Spray for crops is broken into droplets by two discs on one spindle. This is the lower and larger one. Heights are from its underside.

- The spindle's end is 5 mm across, with a flat 2 mm from the axis. It turns at up to 16,000 rpm.
- The upper disc, 54 mm across, rests on this one's hub at 4 mm. Its rim, at 4 to 5.6 mm, throws the liquid outward; this disc must catch it and shed it as even droplets.
- A washer and M3 screw clamp both discs from below.
- The fixed shroud above ends at 9 mm and is 64 mm across.
- Up to 2 L/min of pesticide or fertiliser solution passes over it.
- It must be light, well balanced and cheap to replace. 1,200 a year; a mould without slides is wanted.

Acetal resists most farm chemicals, is light and moulds accurately, so balance comes from the tool. The mould parts at the lip. The outside narrows from there down to the flat underside, and everything else points upward, which avoids slides.

The disc is 70 mm across at its lip. Its plate is 1.6 mm thick, with a 4 mm high hub for the upper disc. A closed wall round the plate, 1.5 mm thick measured level, rises to 7.1 mm. That covers the height of the upper disc's edge, and still stays 1.9 mm below the shroud. Forty-five low ribs guide liquid that lands on the plate, and end 1 mm short of the wall so that it spreads along it.

The wall is closed because a ring of teeth would not catch all that the upper disc throws. At 5.6 mm, 45 teeth 1.6 mm thick would stand 2π x 33.6 / 45 = 4.7 mm apart, so over half of the liquid would fly between them, even though it comes at a slant. The wall's inside leans outward, from 31 mm off the axis at the plate to 33.5 mm at the lip, so that the liquid climbs it and leaves all round the lip. The outside leans with it, and the plate ends at the wall's foot, 65 mm across, as a wider one would leave a groove under the lip that locks the disc in the mould.

The rim runs at 59 m/s. A ring of acetal at that speed carries 1,410 x 59² = 4.9 MPa. Even if its foot alone held the wall, each millimetre round it would be pulled outward with 1.1 N at half its 5.5 mm height, which bends the foot by under 10 MPa. Both are far below the material's strength. The D-shaped bore has 0.1 mm of play, and its flat carries the drive.

The model, in build123d:

```python
"""Outer disc."""

import math
from build123d import *

DISC_D = 70  # across the lip
DISC_T = 1.6
DISC_HUB = 4
DISC_GROOVES = 45
WALL_T = 1.5  # measured level
WALL_TOP = 7.1
WALL_LEAN = 2.5  # outward, from the plate to the lip
SPINDLE_END = 5
SPINDLE_FLAT = 2


def outline(points, radius=0):
    """A flat face through corners (x, y) or (x, y, radius)."""
    face = Face(Wire.make_polygon([p[:2] for p in points]))
    for p in points:
        if r := (p[2] if len(p) > 2 else radius):
            face = face.fillet_2d(r, [face.vertices().sort_by_distance((*p[:2], 0))[0]])
    return face if face.normal_at().Z > 0 else -face


def turned(profile, on=Plane.XY, mode=Mode.ADD):
    """Revolves corners (radius, height) about the normal of a plane."""
    return revolve(on.location * (Plane.XZ * outline(profile)), Axis(on.origin, on.z_dir), mode=mode)


def slab(face, low, high, on=Plane.XY, mode=Mode.ADD, taper=0):
    """Extrudes a flat face between two heights over a plane."""
    return extrude(on.offset(low) * face, abs(high - low), dir=on.z_dir * math.copysign(1, high - low), taper=taper, mode=mode)


def oblong(width, depth, radius=0, x=0, y=0):
    """A rectangle with round corners."""
    return outline([(x + i * width / 2, y + j * depth / 2) for i, j in ((-1, -1), (1, -1), (1, 1), (-1, 1))], radius)


def round_face(d, x=0, y=0):
    return Pos(x, y) * Face(Wire.make_circle(d / 2))


def spindle_face(play=0):
    """The nozzle shaft's end with its flat."""
    return (round_face(SPINDLE_END + play) - oblong(4, 8, x=SPINDLE_FLAT + play / 2 + 2)).face()


r = DISC_D / 2
foot = r - WALL_LEAN
rib_end = foot - WALL_T - 1  # short of the wall, so that the liquid spreads along it
with BuildPart() as disc:
    # The mould parts at the lip, so the outside narrows all the way down
    turned([(0, 0), (foot - 0.1, 0), (foot, DISC_T), (r, WALL_TOP), (r - WALL_T, WALL_TOP), (foot - WALL_T, DISC_T),
            (4.6, DISC_T), (4.5, DISC_HUB), (0, DISC_HUB)])
    with Locations((0, 0, DISC_T + 0.4)), PolarLocations((15 + rib_end) / 2, DISC_GROOVES):
        Box(rib_end - 15, 1, 0.8)
    slab(spindle_face(0.1), 0, DISC_HUB, mode=Mode.SUBTRACT)

result = disc.part
```
